Two of these carry a sliding tray with a circuit board inside a toy. Ten a year. Each stands upright at x = ±6.5; y runs aft, z up from the table.

- Shelf: top at z = 51.5, 3 thick, with slots for 5 mm tabs at y = 6 and 29.5.
- Front bulkhead: rear face y = -21, top z = 62. Rear bulkhead: front face y = 70.
- Tray: slides in from behind, underside z = 64.
- Board: 1.6 thick, underside z = 73.3, front edge at y = 10 when home. It must be held up and down there, also in an 850 mm fall.
- Ceiling at z = 79.
- On the shelf, M3 nuts 5.5 across flats must not turn: one at x = 5.75, y = -6, the other at x = -5.75, y = 18. Screw ends stand 5.5 above the shelf.
- A post's ear, 4 x 4, enters the top edge at y = 36.
- Two 1.4 mm leads must be tied near y = 58.

All these jobs lie in one upright plane, so a 3 mm plywood web cut by laser can do them. Its top edge at z = 64 is the track. At the front it rises into a hook 9 mm wide, up to z = 77.9, which leaves 1.1 mm under the ceiling.

The hook's notch is 2 mm high for the 1.6 mm board. It grips 2.5 mm of the board's edge and leaves 0.5 mm in front, so the board doesn't stop the tray. Chamfers of 0.8 mm at the mouth and the track's rear end lead board and tray in.

Notches 5.7 mm wide hold the nuts by their flats and rise 6.5 mm to clear the screw ends. Each runner has both notches and uses one, so the same piece serves left and right. Two windows at y = 58 leave a 6 mm bar for a cable tie. A 4.3 mm notch takes the post's ear, and two tabs set the web on the shelf.

The part in FreeCAD (millimetres):

```python
"""Tray runner. A web on the shelf. The tray slides on its top edge, its hook takes the board's front edge, and a notch keeps one of the nuts on the shelf from turning.

Drawn lying flat: x here is the toy's y, y here is its z, and the thickness runs from z = 0 to 3, toward the toy's +x."""

import FreeCAD as App
import Part
from FreeCAD import Vector

SHEET = 3
FIT = 0.1  # a side, round the nuts; twice as much over and under the board
PRINT_FIT = 0.15  # a side, where a printed piece mates
LEAD_IN = 0.5
CABIN_FRONT = -24
FRAME_TOP = 62
SHELF_Z = 48.5
SHELF_TOP = SHELF_Z + SHEET
RUNNER_END = 66
RUNNER_TAB = 5
RUNNER_TAB_YS = (6, 29.5)
NUT_TRAP_H = 6.5  # height of the nuts' notches above the shelf
TIE_Y, TIE_Z, TIE_BAR, TIE_WINDOW = 58, 56.5, 6, (4, 2.5)  # where the leads are tied to the runners
HOOK_W, HOOK_GRIP, HOOK_ROOM, HOOK_MOUTH = 9, 2.5, 0.5, 0.8
TRAY_Z = 64
LOCK_Y = 36
POST_EAR = 4
BOARD_L = 42
BOARD_T = 1.6
BOARD_Y = 31
BOSS_TOP = 73
TAG_T = 0.3
BOARD_Z = BOSS_TOP + TAG_T  # underside
BOARD_FRONT = BOARD_Y - BOARD_L / 2
HOLDER_Y = 6
CELL_PITCH = 11.5
HOLDER_SCREWS = [(-CELL_PITCH / 2, -12), (CELL_PITCH / 2, 12)]
HOLDER_NUTS = [(-x, HOLDER_Y + y) for x, y in HOLDER_SCREWS]  # on the screws of a battery holder, which hangs upside down under the shelf
NUT_AF = 5.5


def plate(points):
    """A sheet with this outline."""
    corners = [Vector(x, y, 0) for x, y in points]
    return Part.Face(Part.makePolygon(corners + corners[:1])).extrude(Vector(0, 0, SHEET))


def tab(width, length=SHEET):
    """Stands on the x axis, with a lead-in on both outer corners."""
    half = width / 2
    return plate([(-half, 0), (half, 0), (half, length - LEAD_IN), (half - LEAD_IN, length),
                  (-half + LEAD_IN, length), (-half, length - LEAD_IN)])


def opening(x, y, width, height):
    """Cuts through the sheet, centred on x and y."""
    return Part.makeBox(width, height, SHEET + 2, Vector(x - width / 2, y - height / 2, -1))


mouth, notch = BOARD_FRONT + HOOK_GRIP, BOARD_T + 4 * FIT
front, top = CABIN_FRONT + SHEET, BOARD_Z + BOARD_T + SHEET
notch_end = BOARD_FRONT - HOOK_ROOM
notch_low, notch_high = [BOARD_Z + (BOARD_T + way * notch) / 2 for way in (-1, 1)]

runner = plate([
    (front, SHELF_TOP), (RUNNER_END, SHELF_TOP),
    (RUNNER_END, TRAY_Z - HOOK_MOUTH), (RUNNER_END - HOOK_MOUTH, TRAY_Z),
    (mouth, TRAY_Z),
    (mouth, notch_low - HOOK_MOUTH), (mouth - HOOK_MOUTH, notch_low),
    (notch_end, notch_low), (notch_end, notch_high),
    (mouth - HOOK_MOUTH, notch_high), (mouth, notch_high + HOOK_MOUTH),
    (mouth, top), (mouth - HOOK_W, top),
    (mouth - HOOK_W, FRAME_TOP), (front, FRAME_TOP),
])

openings = [opening(y, SHELF_TOP, NUT_AF + 2 * FIT, 2 * NUT_TRAP_H) for _, y in HOLDER_NUTS]
openings.append(opening(LOCK_Y, TRAY_Z, POST_EAR + 2 * PRINT_FIT, 2 * (POST_EAR + PRINT_FIT)))
openings += [opening(TIE_Y, TIE_Z + way * (TIE_BAR + TIE_WINDOW[1]) / 2, *TIE_WINDOW) for way in (-1, 1)]
runner = runner.cut(openings)

tabs = [tab(RUNNER_TAB).rotated(Vector(0, 0, 0), Vector(0, 0, 1), 180).translated(Vector(y, SHELF_TOP, 0))
        for y in RUNNER_TAB_YS]
runner = runner.fuse(tabs).removeSplitter()

result = runner
Part.show(result)
```
